Between an upper and a lower SFP port lies a hollow band. This piece forms both port floors there, latches both modules and grounds their bellies. Datum: the band's middle and the port mouths (y), mm.

Port floors lie at ±3.425. Side walls are 14.00 apart, 0.25 thick, with slits 1.62 long and 0.35 high at ±3.275: y 10.9 and 25.3 on +x, 14.6 and 29 on -x. The next column's piece uses the other slits of a shared wall, and its tabs come through by up to 0.4. Wall fronts are notched 3.1 high, 0.35 deep. Connector noses start at y 38.4.

Each module has a ramped post 2.65 wide, 2.6 long and 0.65 high, starting at y 2.5 and narrowing toward its rear. The standard allows a catch 5.1 wide. It must spring clear by hand and hold 90 N. Module bellies may float up to 0.4 off the floor. Air moves inside the band.

480,000 a year.

One strip has to bend easily and hold 90 N. I choose three-quarter-hard stainless 301, 0.3 thick and nickel-plated for grounding, stamped and folded into a U with its closed end at the mouth.

Each leg has a tongue 5 wide, rooted at y 14.5. It rises 0.8 into the port, so a post bends it by 1.45. A cantilever 12.75 long then needs about 4.5 N and bears 760 MPa. The hole is triangular, with a straight front edge at y 2.4 for the post. Its sides carry 90 / 0.57 = 158 MPa, but I estimate about 1000 at the corners, so the pull must be tested.

Four chamfered tabs a leg, 0.08 longer than their slits, take 22.5 N each. Notches make room for the neighbour's tabs. At the rear, five fingers rise 0.6, more than the 0.4 float, so they always touch the module. Bends of one thickness lie across the grain.

The model, in CadQuery:

```python
"""Latch plate. One half is drawn, about the middle of the band, and mirrored."""

from math import tan
import cadquery as cq

T = 0.25
PLAY = 0.05
LATCH_T = 0.3  # sheet of the latch plates
KERF = 0.25  # gap at each end of a neighbour's tab
PITCH = 14.25
PORT_H = 8.95
HEIGHT = 25.25
MID = HEIGHT / 2
LEG_Z = MID - PORT_H - T - LATCH_T / 2  # from the middle of the band to each leg of a latch plate
TRIO = (-4, 0, 4)  # places of vents across a column
VENT_D = 2
FIVE_VENTS = [(0, 0)] + [(x, y) for x in TRIO[::2] for y in (-4.5, 4.5)]
ROOT = 0.55  # flat length at the tongue's root, before it rises
LATCH_W, LATCH_R = PITCH - T - PLAY, LATCH_T
LATCH_L, LATCH_VENT_Y = 37, 21
LATCH_TABS = {1: (10.9, 25.3), -1: (14.6, 29)}
LATCH_TAB = (0.65, 1.7)
EAR_H, NOTCH = 3, (5.8, 1.5)
TONGUE_W = 5
TONGUE_ROOT = 14.5
TONGUE_PATH = [(TONGUE_ROOT + ROOT, 0), (TONGUE_ROOT, 0), (1.75, 0.83), (1, -0.03)]
CATCH_Y, HOLE_W, HOLE_R = 2.4, 3.1, 0.3  # the edge that holds the post
POST_HOLE = [(-HOLE_W / 2, CATCH_Y), (HOLE_W / 2, CATCH_Y), (HOLE_W / 2, 3), (0, 6.2), (-HOLE_W / 2, 3)]
COMB_X, COMB_W, COMB_L = (-3.6, -1.8, 0, 1.8, 3.6), 0.7, 10  # fingers that ground the module's belly
COMB_PATH = [(0, 0), (0.45, 0), (9, 0.6), (9.8, 0.35)]


def bent(path, width, radius=LATCH_R, sheet=LATCH_T):
    """A strip whose middle follows the path, with the inside radius."""
    points = [cq.Vector(*point) for point in path]
    runs = [(b - a).normalized() for a, b in zip(points, points[1:])]
    sides = []
    for offset in (sheet / 2, -sheet / 2):
        shifts = [cq.Vector(-run.y, run.x) * offset for run in runs]
        side = [points[0] + shifts[0]]
        for i, corner in enumerate(points[1:-1]):
            into, out = runs[i], runs[i + 1]
            setback = (radius + sheet / 2) * tan(into.getAngle(out) / 2)
            side += [corner - into * setback + shifts[i], corner + out * setback + shifts[i + 1]]
        side.append(points[-1] + shifts[-1])
        sides.append([(p.x, p.y) for p in side])

    left, right = sides
    outline = cq.Workplane("YZ").moveTo(*right[0])
    for side in (left, right[::-1]):
        outline = outline.lineTo(*side[0])
        for arc_start, arc_end in zip(side[1:-1:2], side[2:-1:2]):
            outline = outline.lineTo(*arc_start).tangentArcPoint(arc_end, relative=False)
        outline = outline.lineTo(*side[-1])
    return outline.close().extrude(width / 2, both=True)


plate = bent([(LATCH_T / 2, 0), (LATCH_T / 2, LEG_Z), (LATCH_L, LEG_Z)], LATCH_W)
ears = cq.Workplane("XY").box(PITCH - PLAY, LATCH_T, EAR_H / 2, centered=(True, False, False))
tabs = (
    cq.Workplane("XY", origin=(0, 0, LEG_Z))
    .pushPoints([(side * (LATCH_W + LATCH_TAB[0]) / 2, y) for side in (-1, 1) for y in LATCH_TABS[side]])
    .rect(*LATCH_TAB)
    .extrude(LATCH_T / 2, both=True)
    .edges("|Z and (<X or >X)")
    .chamfer(T)
)
openings = (
    cq.Workplane("XY", origin=(0, 0, LEG_Z + LATCH_T / 2))
    .moveTo(0, TONGUE_PATH[0][0] / 2)
    .rect(NOTCH[0], TONGUE_PATH[0][0])
    .pushPoints([(-side * LATCH_W / 2, y) for side in (-1, 1) for y in LATCH_TABS[side]])  # room for the neighbour's tabs
    .rect(2 * LATCH_TAB[0], LATCH_TAB[1] + 2 * KERF)
    .pushPoints([(x, LATCH_VENT_Y + y) for x, y in FIVE_VENTS])
    .circle(VENT_D / 2)
    .extrude(-NOTCH[1])
)
plate = plate.union(ears).union(tabs).cut(openings)

tongue = bent(TONGUE_PATH, TONGUE_W).translate((0, 0, LEG_Z))
post_hole = (
    cq.Workplane("XY", origin=(0, 0, LEG_Z))
    .polyline(POST_HOLE)
    .close()
    .extrude(NOTCH[1])
    .edges("|Z")
    .fillet(HOLE_R)
)
plate = plate.union(tongue).cut(post_hole)

# the fingers' windows run together into one, open at the plate's end
window_w = COMB_X[-1] - COMB_X[0] + 2 * (COMB_X[1] - COMB_X[0]) - COMB_W
window = cq.Workplane("XY", origin=(0, LATCH_L - COMB_L / 2, LEG_Z)).box(window_w, COMB_L, LATCH_T)
plate = plate.cut(window)
finger = bent(COMB_PATH, COMB_W)
for x in COMB_X:
    plate = plate.union(finger.translate((x, LATCH_L - COMB_L, LEG_Z)))

result = plate.union(plate.mirror("XY"))
```
